- Closes the grease room of three spur gears in the side of a robot's wrist.
- Datum: the wrist's bend axis; u along the line of gear centres, v square to it.
- Gear pockets in the wrist: 35 mm across at u = 32.5, 30 mm at u = 61.
- A trunnion's 40 mm spigot passes through the cover at u = 0. Its 55 mm shoulder presses on the cover's outside, with four M3 at u, v = ±16.6 that go on into the wrist.
- The two outer gears end 0.5 mm below the joint face, the middle one 1.5 mm. A loose washer, 1 mm thick, lies on the middle gear and must not come off its pin, which ends 0.3 mm below the joint face.
- The fork's face passes 7 mm outside the joint face.
- The wrist has M3 threads at u = 49, v = ±16.5.
- Grease inside; sealed with liquid gasket.
- Quantity: 1,500 a year.

A plate can do two jobs here: hold in the grease, and carry the trunnion's clamping force to the wrist. The second calls for steel. S235 is laser cut, drilled, counterbored and painted. The joint face, the counterbores and the ring under the trunnion's shoulder stay bare, as paint there would settle and loosen the screws.

Of the 7 mm up to the fork, the plate takes 5 and leaves 2 mm to run free. The two M3 heads sink 3 mm into it and end flush, with 2 mm of steel under them.

These two screws sit in the waist between the middle and the last gear, with about 4 mm of metal between their holes and either pocket. The other end is held by the trunnion's four screws, which pass through 3.4 mm holes.

The hole for the spigot is 40.6 mm, so the trunnion centres itself in the wrist and the cover doesn't centre it. The cover's thickness does set how far the trunnion stands out, and its two faces keep the trunnion square, so they must be flat and free of burrs. The outline tapers with the gears, from about 56 mm wide to 40, and ends 3 mm beyond the last pocket for the gasket. Its flat inside also keeps the washer on its pin.

CAD program (FreeCAD, mm):

```python
"""Gear cover. The origin is on the bend axis, in the outside face; the joint face is at z = 5.
The line of gear centres (u) is turned 32.8 degrees from X toward -Y."""

import math
import FreeCAD as App
import Part
from FreeCAD import Vector

CENTRE = (0, 0)


def polar(r, angle, at=CENTRE):
    return at[0] + r * math.cos(math.radians(angle)), at[1] + r * math.sin(math.radians(angle))


def swung(angle, u, v, at=CENTRE):
    return polar(v, angle + 90, polar(u, angle, at))


def ring(count, circle, start=0, at=CENTRE):
    return [polar(circle / 2, start + 360 * k / count, at) for k in range(count)]


WRIST_HALF = 56
CHEEK_R = 29
TURN_MODULE = 1
TURN_TEETH = (34, 31, 26)
GEAR_COVER = 51
HYPOID_OFFSET = 33
PINION_REACH = sum(TURN_MODULE * (a + b) / 2 for a, b in zip(TURN_TEETH, TURN_TEETH[1:]))
TRAIN = -math.degrees(math.asin(HYPOID_OFFSET / PINION_REACH))
GEAR_COVER_OUTLINE = [(*swung(TRAIN, u, v), r) for u, v, r in ((-CHEEK_R, 32, 27), (-CHEEK_R, -32, 27), (79, -17.5, 19), (79, 17.5, 19))]
GEAR_COVER_SCREWS = [swung(TRAIN, 49, v) for v in (-16.5, 16.5)]
TRUNNION_PILOT = 40
TRUNNION_CIRCLE = 47
TRUNNION_SCREWS = ring(4, TRUNNION_CIRCLE, TRAIN + 45)


def outline(corners):
    """A face through corners (u, v, radius)."""
    ps = [Vector(u, v, 0) for u, v, _ in corners]
    arcs = []
    for before, here, after, (_, _, r) in zip(ps[-1:] + ps, ps, ps[1:] + ps[:1], corners):
        a, b = (before - here).normalize(), (after - here).normalize()
        half, inward = a.getAngle(b) / 2, (a + b).normalize()
        arcs.append((here + a * (r / math.tan(half)), here + inward * (r / math.sin(half) - r), here + b * (r / math.tan(half))))
    edges = []
    for arc, then in zip(arcs, arcs[1:] + arcs[:1]):
        edges += [Part.Arc(*arc).toShape(), Part.LineSegment(arc[2], then[0]).toShape()]
    return Part.Face(Part.Wire(edges))


def rod(d, start, end, at=CENTRE):
    return Part.makeCylinder(d / 2, end - start, Vector(at[0], at[1], start))


thickness = WRIST_HALF - GEAR_COVER
piece = outline(GEAR_COVER_OUTLINE).extrude(Vector(0, 0, thickness))
piece = piece.cut(rod(TRUNNION_PILOT + 0.6, -0.5, thickness + 0.5))

# screws
for at in TRUNNION_SCREWS + GEAR_COVER_SCREWS:
    piece = piece.cut(rod(3.4, -0.5, thickness + 0.5, at))

# counterbores
for at in GEAR_COVER_SCREWS:
    piece = piece.cut(rod(6, -0.5, 3, at))

result = piece
Part.show(result)
```
